When a drone's arm is swung up, a sliding cross pin snaps over the tail of its hinge and keeps it from dropping. The pin lies across a fork with two 7 mm cheeks, 24 mm apart inside and 38 mm outside, in slots 5.2 mm high that let it travel 5 mm. The tail below is 22 mm wide and pushes up with about 190 N from the arm's weight; each time the arm is raised, it also rubs the pin aside. Two small springs press on the pin inside the cheeks. Fingers draw it back by a knob at each end, 4.5 mm high with an M3 thread through it, and the knobs must not bind on the cheeks. It works outdoors in spray. Yearly need: 1,800.

Rubbing matters more than strength. With 190 N spread over the tail and the pin held at the cheeks' inner edges, the moment is about 0.6 N m, and a 5 mm pin sees only 50 MPa. So the slots set the diameter, and wear and rust set the material: 420 stainless, turned and hardened.

The full diameter is 38.6 mm long. That is 0.6 mm more than the fork, so each knob seats on the pin's shoulder and stays 0.3 mm clear of its cheek. Beyond the shoulders stand two M3 studs, 4.5 mm long to match the knobs, each with a 1 mm relief where the thread runs out. The two ends are alike, so the pin goes in either way round.

CAD program (OpenSCAD, mm):

```openscad
// Latch pin.

$fn = 96;

FORK_W = 38;
LATCH_D = 5;
LATCH_L = FORK_W + 0.6;
KNOB_H = 4.5;

LATCH_END = LATCH_L / 2 + KNOB_H;
LATCH_PROFILE = [
    [2.2, LATCH_END],
    [3, LATCH_END - 0.4],
    [3, LATCH_L / 2 + 1],
    [2.3, LATCH_L / 2 + 1],
    [2.3, LATCH_L / 2],
    [LATCH_D, LATCH_L / 2]
];  // M3 with its relief

// Half the section of a turned piece, from corners [diameter, z].
module steps(rings) {
    polygon([for (ring = rings) [ring[0] / 2, ring[1]]]);
}

module pin() {
    rotate_extrude()
        steps([
            [0, LATCH_END],
            each LATCH_PROFILE,
            for (i = [len(LATCH_PROFILE) - 1 : -1 : 0])
                [LATCH_PROFILE[i][0], -LATCH_PROFILE[i][1]],
            [0, -LATCH_END]
        ]);
}

pin();
```
